A robot's connector plate is screwed over an opening in the rear wall of its cast base. The joint between them must keep out splashes and dust to IP54.

All positions are from the centre of the opening:
- Opening: 152 mm wide, 176 mm high, with 12 mm corner radii.
- Plate: 190 x 220 mm, 4 mm steel, with 6 mm corner radii.
- Six M6 screws at (±86, ±100) and (±86, 0).
- Each screw passes a steel spacer ring, 9 mm outside and 2 mm long, which holds the plate off the wall.
- The wall is left as cast, so it is rough and not quite flat.
- The plate is taken off whenever the harness is serviced. 300 gaskets are needed a year.

A thin rubber sheet would bridge the hollows of a cast wall and leak. I use closed-cell foam 3 mm thick. The spacer rings stop the plate at 2 mm, so the foam is squeezed by a third, and it still touches where the wall is up to 1 mm low. The rings also take the screw force, so the foam is not crushed by tightening.

The outline follows the plate and the window follows the opening, which leaves bands 19 mm wide at the sides and 22 mm at top and bottom. The six holes are 9 mm, to fit round the rings and not just the screws. Beside them at least 5.5 mm of foam remains toward the opening. Laser cutting makes the whole shape from flat sheet without a tool.

CAD program (OpenSCAD, mm):

```openscad
// Plate gasket.

$fn = 96;

FOAM = 3;
PANEL_SIZE = [190, 220];
PANEL_OPENING = [152, 176];

function corners(x, y) = [[x, y], [-x, y], [-x, -y], [x, -y]];

PANEL_SCREWS = concat(corners(86, 100), [[86, 0], [-86, 0]]);

hole = 9;
thick = FOAM;
eps = 0.01;

module rounded(size, radius) {
    offset(r = radius)
        square([size[0] - 2 * radius, size[1] - 2 * radius], center = true);
}

module punch(spots, d) {
    for (p = spots)
        translate([p[0], p[1], -eps])
            cylinder(d = d, h = thick + 2 * eps);
}

difference() {
    linear_extrude(height = thick)
        rounded(PANEL_SIZE, 6);

    translate([0, 0, -eps])
        linear_extrude(height = thick + 2 * eps)
            rounded(PANEL_OPENING, 12);

    punch(PANEL_SCREWS, hole);
}
```
